- Job: an anchor point that holds a cable bundle along a steel surface inside a driverless pallet truck.
- Bundles are 4 to 21 mm across and run parallel to the surface. Each is held by one ordinary cable tie up to 8 mm wide, threaded after the cables are laid.
- The bundle's underside must stay at least 10 mm off the surface.
- It stands on flat steel 3 to 32 mm thick. The back of that steel is often out of reach or visible from outside, so it must stay unbroken.
- The narrowest place is a plate edge 20 mm wide. Allow 50 mm along the bundle.
- Load: the weight and shaking of the cables, and a fitter's tug. Cable jackets must not chafe.
- 39 per truck, 7,800 a year.

At 7,800 a year this wants to be one flat blank with nothing to bend or tap. I cut it from 8 mm S235 and stand it on edge, lengthwise under the bundle. It is 44 long at the foot, 36 at the top and 16 high, so the bundle lies 16 off the surface.

A window 14 wide and 9 high, open at the foot, lets an 8 mm tie through and leaves a 7 mm bar for it to grip. That also leaves two feet 15 long, which are welded down, so the back of the plate stays whole. At 8 mm thick it fits the 20 mm edge with room for the seams.

The top corners have a radius of 5, and the blanks are tumbled after cutting, because a raw laser edge would wear into a jacket. They are painted with the part they stand on.

CAD program (OpenSCAD, mm):

```openscad
// Tie bridge.

$fn = 96;

BRIDGE_T = 8;
BRIDGE_W = 44;
BRIDGE_H = 16;

inset = 4;       // each side leans in by this much at the top
corner_r = 5;
slot_w = 14;
slot_top = BRIDGE_H - 7;
slot_r = 2;

// A trapezoid on the x axis with its two top corners rounded.
module outline() {
    corner_angle = 90 + atan(inset / BRIDGE_H);
    corner_x = BRIDGE_W / 2 - inset - corner_r / tan(corner_angle / 2);

    hull() {
        polygon([
            [-BRIDGE_W / 2, 0],
            [BRIDGE_W / 2, 0],
            [corner_x, BRIDGE_H - corner_r],
            [-corner_x, BRIDGE_H - corner_r]
        ]);
        for (x = [-corner_x, corner_x])
            translate([x, BRIDGE_H - corner_r])
                circle(r = corner_r);
    }
}

// A rounded rectangle between two x and two y values.
module rect(x, y, r) {
    offset(r = r)
        translate([x[0] + r, y[0] + r])
            square([x[1] - x[0] - 2 * r, y[1] - y[0] - 2 * r]);
}

module bridge() {
    rotate([90, 0, 0])
        linear_extrude(height = BRIDGE_T, center = true)
            difference() {
                outline();
                rect([-slot_w / 2, slot_w / 2], [-5, slot_top], slot_r);
            }
}

bridge();
```
